Removable housing for the lower shoulder bearing of a robot arm. Heights are from the machined underside of the head's lower jaw, upward positive; angles are seen from above.
- Jaw: a 56 mm bore, 33 mm long. Three M4 threads on a 66 mm circle at 60°, 180° and 300°.
- Tapered bearing 25 x 47 x 15, from +1 to +16. The shaft nut pushes it upward.
- Grease seal 35 x 42 x 4, from +28 to +32.
- Grease arrives through the jaw at +26, at −45°.
- A pulley turns above, from +37.
- An M8 switch stands 39.6 mm from the axis at 135° and needs a 13 mm round space.
- With the housing drawn downward, belts must pass over the 25 mm shaft's end.
- Radial load up to 2 kN at an end stop.
- 400 a year.

Drawing the whole housing leaves (56 − 25) / 2 = 15.5 mm round the shaft for the belts. It is turned from C45, which keeps a firm bearing seat in a thin wall: 4.5 mm between the 46.96 mm seat and the 55.96 mm spigot. The spigot is ground true to the seat, because it alone centres the shaft in the jaw.

A 4 mm flange, 76 mm across, bears on the jaw from below. The nut's upward push presses it home, so three M4 screws are enough. The bore steps inward from below: bearing seat to +16, 42 mm for grease and seal to +32, then a 37 mm lip that stops the seal.

The top ends at +35, 2 mm under the pulley. A 3 mm cross hole meets the jaw's grease supply, and a round flute in the flange clears the switch. The outside is blackened.

The part in CadQuery (millimetres):

```python
"""Bearing cartridge, the right way up on the z axis. The jaw's underside, from which the brief measures heights, lies at z = 338."""

import math
import cadquery as cq

CLEAR = {3: 3.4, 4: 4.5, 5: 5.5, 6: 6.6, 8: 9, 10: 11, 12: 13.5}


def polar(r, angle, *z):
    return (r * math.cos(math.radians(angle)), r * math.sin(math.radians(angle)), *z)


LEAD_IN = 0.5
SLIDE = 0.02
CUP_GRIP = 0.04  # P7: a seat is this much under the size of a tapered cup
B32005_OUTSIDE, B32005_WIDTH = 47, 15
SHOULDER_LOWER = 339
GREASE_SEAL_BORE, GREASE_SEAL_OUTSIDE, GREASE_SEAL_WIDTH = 35, 42, 4
JAW_SEAL_Z = 366

JAW_BOSS_D = 76
JAW_BOSS_BOTTOM = 338
CARTRIDGE_D, CARTRIDGE_FLANGE, CARTRIDGE_TOP, CARTRIDGE_PCD = 56, 4, 373, 66
CARTRIDGE_START = JAW_BOSS_BOTTOM - CARTRIDGE_FLANGE
GREASE_WAY_D = 3
HEAD_ROLL_SWITCH = (-28, 28)
ROLL_SWITCH_ROOM = 13  # a flute for it in the jaw's boss and the cartridge's flange

flange_r = JAW_BOSS_D / 2
body_r = CARTRIDGE_D / 2 - SLIDE
cup_r = (B32005_OUTSIDE - CUP_GRIP) / 2
cup_top = SHOULDER_LOWER + B32005_WIDTH
seal_r = GREASE_SEAL_OUTSIDE / 2
seal_top = JAW_SEAL_Z + GREASE_SEAL_WIDTH
mouth_r = GREASE_SEAL_BORE / 2 + 1

# Half section of (radius, z), with a lead-in on each corner that stands out
outside = [
    (flange_r - LEAD_IN, CARTRIDGE_START),
    (flange_r, CARTRIDGE_START + LEAD_IN),
    (flange_r, JAW_BOSS_BOTTOM - LEAD_IN),
    (flange_r - LEAD_IN, JAW_BOSS_BOTTOM),
    (body_r, JAW_BOSS_BOTTOM),
    (body_r, CARTRIDGE_TOP - LEAD_IN),
    (body_r - LEAD_IN, CARTRIDGE_TOP),
]
inside = [
    (cup_r + LEAD_IN, CARTRIDGE_START),
    (cup_r, CARTRIDGE_START + LEAD_IN),
    (cup_r, cup_top),
    (seal_r + LEAD_IN, cup_top),
    (seal_r, cup_top + LEAD_IN),
    (seal_r, seal_top),
    (mouth_r + LEAD_IN, seal_top),
    (mouth_r, seal_top + LEAD_IN),
    (mouth_r, CARTRIDGE_TOP - LEAD_IN),
    (mouth_r + LEAD_IN, CARTRIDGE_TOP),
]
cartridge = (
    cq.Workplane("XZ")
    .polyline(outside + inside[::-1])
    .close()
    .revolve(360, (0, 0, 0), (0, 1, 0))
)

flange = cq.Workplane("XY", origin=(0, 0, CARTRIDGE_START))
switch_room = (
    flange.center(*HEAD_ROLL_SWITCH)
    .circle(ROLL_SWITCH_ROOM / 2)
    .extrude(CARTRIDGE_FLANGE)
)
cartridge_screws = (
    flange.polarArray(CARTRIDGE_PCD / 2, 60, 360, 3)
    .circle(CLEAR[4] / 2)
    .extrude(CARTRIDGE_FLANGE + 1)
)

# The hole from the grease nipple to the room under the seal
grease_way = (
    cq.Workplane(
        cq.Plane(
            origin=polar(CARTRIDGE_D / 2, -45, JAW_SEAL_Z - 2),
            xDir=(0, 0, 1),
            normal=polar(-1, -45, 0),
        )
    )
    .circle(GREASE_WAY_D / 2)
    .extrude(CARTRIDGE_D / 2 - seal_r + 1)
)

result = cartridge.cut(switch_room).cut(cartridge_screws).cut(grease_way)
```
